In a small brushless motor the magnets turn outside the stator, and this ring holds them and closes their magnetic circuit. Heights are in mm above the motor's mounting face.

- Fourteen magnets are bonded inside, with their outer faces on a 30.76 diameter. Each is 5.2 wide at the air gap and 7.5 high, from 6.4 to 13.9. The field in the gap is about 1.2 T.
- The air gap is 0.2, so the ring must run true.
- The rotor's cap enters from above with a spigot of 30.76 diameter, from 11 up to a shoulder at 15. Up to 13.9 the spigot is cut into teeth, which stand between the magnets. It is bonded.
- Motor leads pass below, up to 3.2 high.
- Speed reaches 28,900 rpm; the magnets weigh 5 g together.
- Used outdoors. 20,000 a year.

Flux sets the wall. Half of each magnet's flux turns each way round the ring: 1.2 T x 2.6 x 7.5 mm, spread over a wall 1.35 mm thick and 10.5 mm high, gives about 1.65 T. Mild steel carries that without saturating; aluminium would not carry it at all.

The ring runs from 4.5 to 15 mm. It overlaps the magnets at both ends, which adds section for the flux, and stays 1.3 mm above the leads. The bore is 30.8 mm, which leaves 0.02 mm a side for adhesive. Both ends of the bore are chamfered 0.3 mm, so the spigot and the magnets enter easily.

It is turned and bored from tube in one chucking, which keeps bore and outside concentric. At full speed the ring's own mass and the magnets stress it to about 26 MPa. Paint keeps rust off the outside and the ends. The bore is masked, as a coat there would fill the 0.02 mm left for adhesive; a film of the adhesive covers the steel that stays bare beside the magnets.

CAD program (CadQuery, mm):

```python
"""Rotor ring."""

import cadquery as cq

BELL_D, RING_ID, RING_Z = 33.5, 30.8, (4.5, 15)          # the ring's wall carries the magnets' flux
LEAD_IN = 0.3

result = (
    cq.Workplane("XY", origin=(0, 0, RING_Z[0]))
    .circle(BELL_D / 2)
    .circle(RING_ID / 2)
    .extrude(RING_Z[1] - RING_Z[0])
    .edges(cq.selectors.RadiusNthSelector(0))
    .chamfer(LEAD_IN)
)
```
